The rear of a robot's elbow housing is open so that fitters can reach a motor and its cables. We need the cover for it. The opening's rim is a flat machined face, 124 mm wide, sloping 27° down to the rear from the housing's nearly level top. Datum: the face's upper edge, on the centre line, measuring down the slope. The opening is 110 wide and runs from 31 to 204; the face ends at 263. It has M5 threads at 12 on the centre line, and at 238, 40 to each side. Between 120 and 190 the cables bend out of the opening and need 45 mm of free height. The cover should carry on the line of the housing's top, keep out grinding dust and spatter, and stand knocks from a hanging torch lead. It comes off for service. 800 a year, and no tool above 15,000 dollars.

To carry on the housing's top line over a sloping joint, the cover has to be a wedge with closed sides. Folded sheet would need welded corners. At 800 a year a permanent mould is affordable, so I cast it in A356 with 4 mm walls, which also stand knocks. The sides have 1.5° of draft, and the rear ridge is rounded to 26 mm.

The wedge is tallest toward the rear, just where the cables bend, so they have more than their 45 mm. Its first 21 mm are too low to be worth hollowing and stay solid round the front screw, which sits on a boss 7 mm high. The wedge is only 5.3 mm high there, so the boss stands out of the slope in front and runs into it behind.

Carried on to 1, the wedge would run out to 0.1 mm, a knife edge that can cut a fitter's hand and chips when knocked. So I cut it off at 5, where it is 2 mm thick in the middle. From 47 to each side the top's rounding would still thin it to nothing, so the hood's lowest 1 mm stands upright all round, which leaves the edge round both front corners 1 mm thick. With 2 mm of machining stock that makes 3 mm without draft, but on the outside, where the casting shrinks away from the mould. The edges are deburred once the joint is machined.

The cut leaves a notch in the top line, 5 mm long and 2 mm deep. The joint is still 21 mm wide in front of the opening, from 5 to 26, where the hollow starts, and the screw's boss reaches 1.4 mm past the wedge's edge, still on the housing's face.

The two rear screws go through a foot, also 7 mm thick, that stands out behind the wall, where a driver reaches them straight. The joint is machined flat for liquid sealant.

The model, in build123d:

```python
"""Hood."""

import math
from collections import namedtuple
from functools import cache
from build123d import *

DRAFT = math.tan(math.radians(1.5))
LEAD = 0.5
PITCH = {3: 0.5, 4: 0.7, 5: 0.8, 6: 1, 8: 1.25, 10: 1.5, 12: 1.75, 16: 2}
CLEAR = {3: 3.4, 4: 4.5, 5: 5.5, 6: 6.6, 8: 9, 10: 11, 12: 13.5, 16: 17.5}
POINT, JIG_POINT = math.tan(math.radians(20)), math.tan(math.radians(31))  # of a 140 and a 118 degree drill
HOUSING_X = 62
HOUSING_TOP = 168
SPLIT, SPLIT_SLOPE = (14, HOUSING_TOP), 27  # the hood's joint
HOOD_END, HOOD_WALL, HOOD_LUG = 208, 4, 7
HOOD_SCREWS = [(0, 12), (-40, 238), (40, 238)]


def up(z):
    return Pos(0, 0, z)


FLIP = Rot(180, 0, 0)


def down(z):
    return up(z) * FLIP


def oblong(x0, x1, y0, y1, r):
    """An outline is a band drawn anticlockwise round circles (x, y, r); r is 0 at a sharp corner, negative in a hollow."""
    return [(x0 + r, y0 + r, r), (x1 - r, y0 + r, r), (x1 - r, y1 - r, r), (x0 + r, y1 - r, r)]


def centred(w, h, r, x=0, y=0):
    return oblong(x - w / 2, x + w / 2, y - h / 2, y + h / 2, r)


def cornered(points):
    """The outline of an anticlockwise polygon (x, y, corner radius)."""
    circles = []
    for a, b, c in zip(points[-1:] + points[:-1], points, points[1:] + points[:1]):
        u, v = (Vector(*a[:2]) - Vector(*b[:2])).normalized(), (Vector(*c[:2]) - Vector(*b[:2])).normalized()
        turn = v.cross(u).Z
        centre = Vector(*b[:2]) + (u + v) * (b[2] / abs(turn))
        circles.append((centre.X, centre.Y, math.copysign(b[2], turn)))
    return circles


def arcs(outline, inset=0, least=3):
    """Start, middle, end and radius of each corner of an outline that is moved inward by inset."""
    normals = []
    for (x0, y0, r0), (x1, y1, r1) in zip(outline, outline[1:] + outline[:1]):
        normals.append(math.atan2(y1 - y0, x1 - x0) - math.acos((r0 - r1) / math.hypot(x1 - x0, y1 - y0)))
    corners = []
    for (x, y, r), a, b in zip(outline, normals[-1:] + normals[:-1], normals):
        sweep = (b - a) % math.tau - (math.tau if r < 0 else 0)
        new = 0 if r == 0 else math.copysign(max((r - inset) * math.copysign(1, r), min(least, abs(r))), r)
        shift = (r - inset - new) / math.cos(sweep / 2) if abs(r - inset - new) > 1e-9 else 0
        x, y = x + shift * math.cos(a + sweep / 2), y + shift * math.sin(a + sweep / 2)
        corners.append((*[(x + new * math.cos(a + sweep * t), y + new * math.sin(a + sweep * t)) for t in (0, 0.5, 1)], new))
    return corners


def wire(outline, inset=0):
    corners, edges = arcs(outline, inset), []
    for (start, middle, end, r), following in zip(corners, corners[1:] + corners[:1]):
        edges += [Edge.make_three_point_arc(start, middle, end)] if r else []
        edges.append(Edge.make_line(end, following[0]))
    return Wire(edges)


def prism(outline, z0, z1, at=Location(), inset=0):
    return Solid.extrude(Face(wire(outline, inset)), (0, 0, z1 - z0)).moved(at * up(z0))


def lofted(outline, levels, at=Location(), edge=(0, 0)):
    """A loft through the outline at levels (z, inset), with its lower and upper edge rounded."""
    solid = Solid.make_loft([wire(outline, inset).moved(up(z)) for z, inset in levels], ruled=True)
    for end, r in zip((0, -1), edge):
        if r:
            solid = solid.fillet(r, solid.faces().sort_by(Axis.Z)[end].edges())
    return solid.moved(at)


def drafted(outline, z0, z1, at=Location(), inset=0, edge=0):
    """The outline drawn from z0 to z1, with draft away from z = 0."""
    if z0 < 0 < z1:
        return lofted(outline, [(z, inset + abs(z) * DRAFT) for z in (z0, 0, z1)], at, (edge, edge))
    return lofted(outline, [(z0, inset), (z1, inset + (z1 - z0) * DRAFT)], at, (0, edge))


def chamfered(profile):
    """The (radius, z) points of a half section given as (diameter, z) or (diameter, z, chamfer)."""
    points = []
    for a, b, c in zip(profile[-1:] + profile[:-1], profile, profile[1:] + profile[:1]):
        here = Vector(b[0] / 2, b[1])
        ends = [here + (Vector(n[0] / 2, n[1]) - here).normalized() * b[2] for n in (a, c)] if len(b) > 2 else [here]
        points += [(p.X, p.Y) for p in ends]
    return points


def revolved(profile, at=Location()):
    section = Face(Wire.make_polygon([(r, 0, z) for r, z in chamfered(profile)]))
    return Solid.revolve(section, 360, Axis.Z).moved(at)


def rod(d, z0, z1, at=Location()):
    return Solid.make_cylinder(d / 2, z1 - z0).moved(at * up(z0))


ACROSS = Plane.YZ.location  # outlines in y and z, drawn along x
Cut = namedtuple("Cut", "kind name places size depth start", defaults=[0])


def cut_shape(cut):
    """kind: drill, blind, ream, dowel, tap, tap through (start: a fine pitch), sink (countersunk to start), bore, seat (start: the rough hole),
    mouth (a hole's lead-in), channel (start: its inner diameter), pocket, slit, face, spot (a face that a flat drill makes)."""
    d, depth = cut.size, cut.depth
    if cut.kind in ("face", "spot"):
        return prism(d, 0, depth) if isinstance(d, list) else rod(d, 0, depth)
    if cut.kind in ("pocket", "slit"):
        return prism(d, -depth, 0)
    if cut.kind == "tap":
        core, floor = d - PITCH[d], depth + 3 * PITCH[d]
        return revolved([(0, 1), (d, 1), (d, -depth), (core, -depth), (core, -floor), (0, -floor - core / 2 * POINT)])
    if cut.kind == "dowel":
        return revolved([(0, 1), (d, 1), (d, -depth), (d - 0.2, -depth), (d - 0.2, -depth - 1), (0, -depth - 1 - (d - 0.2) / 2 * POINT)])
    if cut.kind == "blind":
        return revolved([(0, 1), (d, 1), (d, -depth), (0, -depth - d / 2 * JIG_POINT)])
    if cut.kind == "sink":
        return revolved([(0, 1), (cut.start + 2, 1), (d, (d - cut.start) / 2), (d, -depth), (0, -depth)])
    if cut.kind == "seat":
        return revolved([(0, 0), (d + 2 * LEAD, 0), (d, -LEAD), (d, -depth), (0, -depth)])
    if cut.kind == "mouth":
        return revolved([(0, 0), (d + 2 * LEAD, 0), (d, -LEAD), (0, -LEAD)])
    if cut.kind == "channel":
        return revolved([(cut.start, 0), (d, 0), (d, -depth), (cut.start, -depth)])
    return rod(d, -depth, 0)


def machine(cuts):
    """Takes the features off the part that is being built."""
    for cut in cuts:
        shape = cut_shape(cut)
        add([shape.moved(place) for place in cut.places], mode=Mode.SUBTRACT)


HOOD_FACE = Pos(0, *SPLIT) * Rot(-SPLIT_SLOPE, 0, 0)
HOOD_CUTS = [
    Cut("face", "joint", [down(0)], oblong(-80, 80, -270, 20, 5), 2),
    Cut("drill", "screws", [Pos(x, y) * FLIP for x, y in HOOD_SCREWS], CLEAR[5], HOOD_LUG),
]


def hood_body(wall, low):
    """A wedge on the joint's plane whose top goes on from the housing's, with rounded ridge and corners."""
    ridge, heel = ((HOOD_FACE.inverse() * Pos(0, y, z)).position for y, z in ((HOOD_END + 16, HOUSING_TOP - 7), (HOOD_END - 4, 26)))
    toe = (HOOD_FACE.inverse() * Pos(0, -90, HOUSING_TOP + 3)).position
    with BuildPart() as body:
        add(prism(cornered([(toe.Y, toe.Z, 0), (heel.Y, heel.Z, 0), (ridge.Y, ridge.Z, 26)]), -80, 80, ACROSS, wall))
        add(lofted(centred(2 * HOUSING_X, 900, 0), [(-60, wall - 60 * DRAFT), (140, wall + 140 * DRAFT)]), mode=Mode.INTERSECT)
        fillet([e for e in body.edges() if abs(e.center().X) > 40 and e.center().Z > -20], 15 - wall)
        split(bisect_by=Plane.XY.offset(low), keep=Keep.TOP)
    return body.part


@cache
def hood_skin():
    with BuildPart() as room:
        add(hood_body(HOOD_WALL, -5))
        split(bisect_by=Plane((0, 26, 0), z_dir=(0, 1, -0.1)), keep=Keep.TOP)
    with BuildPart() as hood:
        add(hood_body(0, 1))
        add(Solid.extrude(hood.faces().sort_by(Axis.Z)[0], (0, 0, -3)))  # an upright edge, 1 high over the joint, where the rounding would leave a knife edge
        split(bisect_by=Plane((0, 5, 0), z_dir=(0, 1, -0.1)), keep=Keep.TOP)  # where the wedge is 2 thick
        add(drafted(oblong(-52, 52, 204, 247, 8), 0, HOOD_LUG + 2, up(-2)))
        add(revolved([(0, -2), (17, -2), (16, HOOD_LUG), (0, HOOD_LUG)], Pos(*HOOD_SCREWS[0])))
        add(revolved([(0, HOOD_LUG), (11, HOOD_LUG), (13, 20), (0, 20)], Pos(*HOOD_SCREWS[0])), mode=Mode.SUBTRACT)
        add(room.part, mode=Mode.SUBTRACT)
    return hood.part


with BuildPart() as hood:
    add(hood_skin())
    machine(HOOD_CUTS)

result = hood.part
```
